- Hinged side shield of a trailing spray hood. It widens the hood, and gives way when a tree stem touches it.
- Datum: a vertical hinge pin on the hood's left side. The wing swings 19 degrees, from in line with that side to fully out.
- The hinge flap has 4.1 mm rivet holes 11, 15 and 11 mm from the pin, at 46, 68 and 90 mm below the hood's roof.
- The roof's edge lip hangs about 14 mm down. It should stop the wing when out.
- Ahead of the pin the hood's side reaches 128 mm below the roof. The skirt at the tail, 317 mm behind the pin, reaches 55 mm and should stop the wing when in.
- A spring presses on the inside 103 mm from the pin, with 0.8 to 2.2 N m.
- For narrow rows, an M5 screw with its nut under the roof, 272 or 281 mm from the pin, holds the wing in. Otherwise it is parked 250 mm from the pin, and the wing must swing past it. It reaches 8.5 mm below the roof.
- Herbicide, wet soil, constant rubbing; 75 a year.

The spring's torque means only a few newtons at the far end, so the wing can be light: 1.52 mm 304, laser-cut and folded. Stainless needs no paint that stems could rub off.

The outer wall ends 323 mm from the pin, a little past the skirt, so its tip lands on the skirt when folded. Its lower edge follows the neighbours, from level with the hood's side at the hinge up to a 40 mm high tip beside the skirt.

A tapered top sheet closes the gap that opens under the roof as the wing swings out. It runs just below the lip. A 12 mm upstand on its inner edge catches the lip and sets the open position. It stands 260 to 296 mm from the pin, so that it passes the parked screw and is caught by it in the narrow setting. An end flap reaches behind the skirt and keeps the tail closed.

The long wall is folded first. A 10 mm relief at the tip's corner then leaves room for the punch on the end flap.

The part in build123d (millimetres):

```python
"""Wing left."""

from functools import cache
from math import acos, cos, hypot, radians, sin, tan
from build123d import *

THIN = 1.52
SHEET = 1.9
WALL = 2.66
PLATE = 3.04
FLAT_BAR = 8
LEAF, STRIP = 0.61, 0.76  # hard spring strip
BEND_R = {LEAF: 2.5, STRIP: 3.2, THIN: 1.6, SHEET: 2, WALL: 3, PLATE: 4, FLAT_BAR: 18}
PANEL_H = 126
WING_OPEN = 19
WING_TOP = -15.4
WING_R = 306
WING_L = 323
WING_TIP_H = 40
RIVETS = ((11, -46), (15, -68), (11, -90))
WING_UPSTAND = (260, 296)
HOOD_EDGE = THIN + BEND_R[THIN]


def outline(points, plane=Plane.XY):
    """A face through corners (x, y), or (x, y, radius) where they are rounded."""
    corners, edges, ends = [Vector(*p[:2]) for p in points], [], []
    for k, point in enumerate(points):
        here, radius = corners[k], point[2] if len(point) > 2 else 0
        back, on = (corners[k - 1] - here).normalized(), (corners[(k + 1) % len(points)] - here).normalized()
        half = acos(max(-1, min(1, back.dot(on)))) / 2
        reach = radius / tan(half) if radius else 0
        ends.append((here + back * reach, here + on * reach))
        if radius:
            edges.append(Edge.make_three_point_arc(ends[-1][0], here + (back + on).normalized() * (radius / sin(half) - radius), ends[-1][1]))
    edges += [Edge.make_line(a[1], b[0]) for a, b in zip(ends, ends[1:] + ends[:1]) if (a[1] - b[0]).length > 1e-6]
    return plane * Face(Wire.combine(edges)[0])


def oblong(x0, x1, y0, y1, r=0):
    return [(x0, y0, r), (x1, y0, r), (x1, y1, r), (x0, y1, r)]


def slab(points, thickness, plane=Plane.XY, mode=Mode.ADD):
    """Extrudes an outline from its plane."""
    extrude(outline(points, plane), amount=thickness, dir=plane.z_dir, mode=mode)


def rod(d, start, end, spots=((0, 0),), plane=Plane.XY, mode=Mode.ADD):
    """Cylinders square to the plane, from start to end."""
    add([Solid.make_cylinder(d / 2, end - start, Plane(plane.from_local_coords((u, v, start)), plane.x_dir, plane.z_dir)) for u, v in spots], mode=mode)


def holes(d, spots=((0, 0),), plane=Plane.XY, start=-1, end=9):
    rod(d, start, end, spots, plane, Mode.SUBTRACT)


def fold(a, b, angle, t, plane=Plane.XY):
    """A bend along the edge a to b, which has the metal on its right; a positive angle folds up. Gives the flange's plane: x along the edge, y away from the bend."""
    a, b = plane.from_local_coords(a), plane.from_local_coords(b)
    along, up = (b - a).normalized(), plane.z_dir
    axis = Axis(a + up * (t + BEND_R[t] if angle > 0 else -BEND_R[t]), along if angle > 0 else -along)
    revolve(Face(Wire.make_polygon([a, b, b + up * t, a + up * t])), axis, abs(angle))
    return Plane(axis.position + (a - axis.position).rotate(Axis((0, 0, 0), axis.direction), abs(angle)), along, up.rotate(Axis((0, 0, 0), axis.direction), abs(angle)))


WING_SET = 1  # the wall's outer face beyond the hinge's axis
WING_LAP = 16  # the end flap reaches behind the skirt
WING_RELIEF = 10  # room for the punch in the tip's corner


@cache
def make_wing(side):
    """About its hinge, x along its wall; z = 0 is the top sheet's underside, 16.9 below the underside of the hood's roof. The upstand meets the roof's lip when it is out, the wall's tip the skirt when it is in."""
    r = BEND_R[THIN]
    wall_y, upstand = WING_SET - HOOD_EDGE, WING_SET - THIN + r
    lean = lambda u, v: (u * cos(radians(WING_OPEN)) + v * sin(radians(WING_OPEN)), v * cos(radians(WING_OPEN)) - u * sin(radians(WING_OPEN)))
    root, tip, inner, start = (20, wall_y), (WING_R, wall_y), lean(WING_R, upstand), lean(24, upstand)
    run, chord, tall = WING_R - root[0], hypot(tip[0] - inner[0], tip[1] - inner[1]), PANEL_H + WING_TOP
    with BuildPart() as part:
        slab([root, tip, inner, start], THIN)
        wall = fold(root, tip, -90, THIN)
        slab([(0, 0), (run, 0), (WING_L - root[0], 0, 4), (WING_L - root[0], WING_TIP_H, 4), (4 - root[0], tall, 2), (4 - root[0], 0)], THIN, wall)
        holes(4.1, [(u - root[0], WING_TOP - THIN - r - z) for u, z in RIVETS], wall)
        relieved = tuple(a + (b - a) * WING_RELIEF / chord for a, b in zip(tip, inner))
        end = chord - WING_RELIEF
        slab([(0, 0), (end, 0), (end, 0.5), (end + WING_LAP, 0.5), (end + WING_LAP, WING_TIP_H), (-WING_RELIEF, WING_TIP_H), (-WING_RELIEF, 0.5), (0, 0.5)], THIN, fold(relieved, inner, -90, THIN))
        slab(oblong(0, WING_UPSTAND[1] - WING_UPSTAND[0], 0, 10), THIN, fold(lean(WING_UPSTAND[1], upstand), lean(WING_UPSTAND[0], upstand), 90, THIN))
        if side < 0:
            mirror(about=Plane.XZ, mode=Mode.REPLACE)
    return part.part


result = make_wing(-1)
```
